A cooler's axial fan needs five equal blades, so 150,000 a year. It turns at 1,400 rpm in wet air and should move at least 2,000 m³/h.

Each blade is riveted to a flat steel seat that is already pitched at 20 degrees. In the seat's plane, with x outward from the fan's axis and y to the side that leans to the rear, the seat covers x = 58 to 112 and y = 8 to 30 mm. Its two 4.1 mm holes are at x = 70 and 100, y = 21 mm. The blade lies on the front of the seat. The fan blows forward, through the guard, and the side that leans to the rear leads as it turns.

The shroud round the fan has a radius of 211 mm. A finger guard stands 62 mm in front of the hub's face, which is about level with the seat. Keep out of the central disc, 36 mm in radius. The next blade follows at 72 degrees.

Weight comes first, because the blade's own mass loads its rivets. In 1.21 mm aluminium 5052-H32 it weighs about 55 g and pulls 160 N. The rivets lie 21 mm beside that pull, so each bears 80 N outward and 160 x 21 / 30 = 112 N across. Steel of the same gauge would pull almost three times as much. The alloy also stands wet air, and a progressive die suits 150,000 a year.

The tip follows a 203 mm radius, 8 mm inside the shroud. The blade widens from 68 mm at its root, 54 mm from the axis, to 160 mm near the tip, where most of the air is moved. At the root each half spans 32 of the 36 degrees available, so neighbours don't touch.

A crease along the middle bends it by 14 degrees at an inside radius of 10 mm. That gives the camber, and makes a thin sheet stiff: the V is almost 10 mm deep at the tip. The front edge stays about 12 mm behind the guard. Corners have a 14 mm radius.

The model, in FreeCAD:

```python
"""Fan blade."""

import FreeCAD as App
import Part
from FreeCAD import Vector
from math import atan2, cos, sin, sqrt

FAN_R = 203
FAN_CAMBER = 14
FAN_T = 1.21
FAN_BEND = 10
SPIDER_ARM = 16
RIVET_HOLE = 4.1
BLADE_RIVETS = [(70, SPIDER_ARM / 2 + 13), (100, SPIDER_ARM / 2 + 13)]

BLADE_ROOT, BLADE_ROOT_W, BLADE_TIP_W = 54, 34, 80


def fan_blade_half():
    """The flat of one half of a blade, from the crease outward."""
    shoulder = Vector(sqrt(FAN_R ** 2 - BLADE_TIP_W ** 2), BLADE_TIP_W, 0)
    mid = atan2(shoulder.y, shoulder.x) / 2
    tip = Vector(FAN_R, 0, 0)
    sides = Part.makePolygon([
        tip,
        Vector(BLADE_ROOT, 0, 0),
        Vector(BLADE_ROOT, BLADE_ROOT_W, 0),
        shoulder,
    ])
    arc = Part.Arc(
        shoulder, Vector(FAN_R * cos(mid), FAN_R * sin(mid), 0), tip
    ).toShape()
    half = Part.Face(Part.Wire(sides.Edges + [arc])).extrude(Vector(0, 0, FAN_T))
    corners = [
        e for e in half.Edges
        if e.BoundBox.ZLength > FAN_T / 2 and e.BoundBox.YMin > 1
    ]
    return half.makeFillet(14, corners)


rivet_holes = [
    Part.makeCylinder(RIVET_HOLE / 2, FAN_T, Vector(x, y, 0))
    for x, y in BLADE_RIVETS
]

# The crease, bent about an axis above the blade
bend_z = FAN_T + FAN_BEND
bend = Part.Face(Part.makePolygon([
    Vector(BLADE_ROOT, 0, 0),
    Vector(FAN_R, 0, 0),
    Vector(FAN_R, 0, FAN_T),
    Vector(BLADE_ROOT, 0, FAN_T),
    Vector(BLADE_ROOT, 0, 0),
])).revolve(Vector(0, 0, bend_z), Vector(-1, 0, 0), FAN_CAMBER)

bent_half = (
    fan_blade_half()
    .mirror(Vector(0, 0, 0), Vector(0, 1, 0))
    .rotated(Vector(0, 0, bend_z), Vector(1, 0, 0), -FAN_CAMBER)
)

result = (
    fan_blade_half()
    .cut(rivet_holes)
    .fuse(bend)
    .fuse(bent_half)
    .removeSplitter()
)
Part.show(result)
```
